An angler turns this knob 30° to switch a reel's line alarm on or off, with wet or gloved fingers, and it must stay where it is put. It sits on the left cover in a round 13.8 mm recess. Measured from the recess's floor, which is 1.8 mm thick with a 5.2 mm hole, a ridge 1.2 mm wide and 0.45 mm high crosses the floor between radii 4.5 and 6.7 mm on both sides. Inside the reel, the alarm's arm has a 5.1 mm socket with flats 3.7 mm apart, from 3.6 to 5.8 mm below the floor, and a 2.2 mm tapping screw comes through its bottom, reaching 8.5 mm into the knob. A wave spring there draws the knob inward with about 15 N. With the alarm on, the socket's flats lie parallel to the ridge; off is 30° clockwise from there, seen from outside. Salt spray and sun; 30,000 a year.

Grip, detent and drive can all be one moulding, in black glass-filled nylon. The grip is 13.4 mm across at the base, tapers to 10 mm, and stands about 10 mm high, with six flutes for wet fingers.

Two notches, 30° apart, are cut across the underside to match the cover's ridge. The knob rests 0.1 mm off the floor, so it has to rise 0.35 mm to leave a notch, against the spring. That holds it on or off without another part.

The round stem runs in the cover's hole with about 0.08 mm clearance a side. Below it, 3 mm of stem has flats 3.6 mm apart, which turn the alarm's arm. A 1.8 mm hole up the middle takes the screw. The grip is hollow around the stem, to keep thick plastic from sinking and to let the notches sit on a clean ring. A hollow that ended 5 mm above the floor would leave 5 mm of solid grip over it, likely to sink or hold voids. So the hollow goes up to 7 mm, which leaves a top about 3 mm thick. The screw's hole runs on past the screw's tip to 8 mm for the same reason, and leaves 2.3 mm over it.

CAD program (FreeCAD, mm):

```python
"""Click knob."""

import math

import FreeCAD as App
import Part
from FreeCAD import Vector

WALL = 1.8
CLICK_SEAT_Z = -39.8
CLICK_SWING = 30
CLICK_KNOB = (13.4, 10, 9.5)  # base, top, height
CLICK_STEM = 5
CLICK_AF = 3.6
CLICK_HUB_Z = -33
DETENT = 0.35

ORIGIN = Vector(0, 0, 0)
UP = Vector(0, 0, 1)
DOWN = Vector(0, 0, -1)


def ridge():
    """The clicker's detent lies across the knob's seat."""
    x = -CLICK_KNOB[0]
    profile = Part.makePolygon([
        Vector(x, -0.6, 0),
        Vector(x, 0, DETENT + 0.1),
        Vector(x, 0.6, 0),
        Vector(x, -0.6, 0),
    ])
    return Part.Face(profile).extrude(Vector(2 * CLICK_KNOB[0], 0, 0))


def tapered(radius, length, taper, z, direction):
    """A round bar on the Z axis that narrows by taper degrees a side."""
    end = radius - length * math.tan(math.radians(taper))
    return Part.makeCone(radius, end, length, Vector(0, 0, z), direction)


base, top, height = CLICK_KNOB
stem = CLICK_HUB_Z - 1 - CLICK_SEAT_Z

profile = Part.makePolygon([
    Vector(0, 0, 0.1),
    Vector(base / 2, 0, 0.1),
    Vector(top / 2, 0, height),
    Vector((top - 3) / 2, 0, height + 0.6),
    Vector(0, 0, height + 0.8),
    Vector(0, 0, 0.1),
])
knob = Part.Face(profile).revolve(ORIGIN, UP, 360)

flute = Part.makeCylinder(6, 15, Vector(base / 2 + 5.9, 0, 0), Vector(-0.29, 0, 1))
for k in range(6):  # finger flutes
    knob = knob.cut(flute.rotated(ORIGIN, UP, 60 * k))

# leaves a top about 3 mm thick
seat = tapered((base - 3.6) / 2, height - 2.5 - 0.1, 13, 0.1, UP)
knob = knob.cut(seat)

for angle in (0, CLICK_SWING):  # notches for on and off
    knob = knob.cut(ridge().rotated(ORIGIN, UP, angle))

# tapers to a running fit in the cover's hole
post = tapered((CLICK_STEM + 0.175) / 2, height - 2.5 + WALL + 1, 0.5, height - 2.5, DOWN)

flats = Part.makeCylinder(CLICK_STEM / 2, stem - WALL - 1, Vector(0, 0, -stem)).common(
    Part.makeBox(
        2 * CLICK_STEM, CLICK_AF, 4 * stem,
        Vector(-CLICK_STEM, -CLICK_AF / 2, -2 * stem),
    )
)

# beyond the screw's tip, to core the top
bore = tapered(1.8 / 2, height - 1.5 + stem, 0.5, -stem, UP)

result = knob.fuse(post).fuse(flats).cut(bore).removeSplitter()
Part.show(result)
```
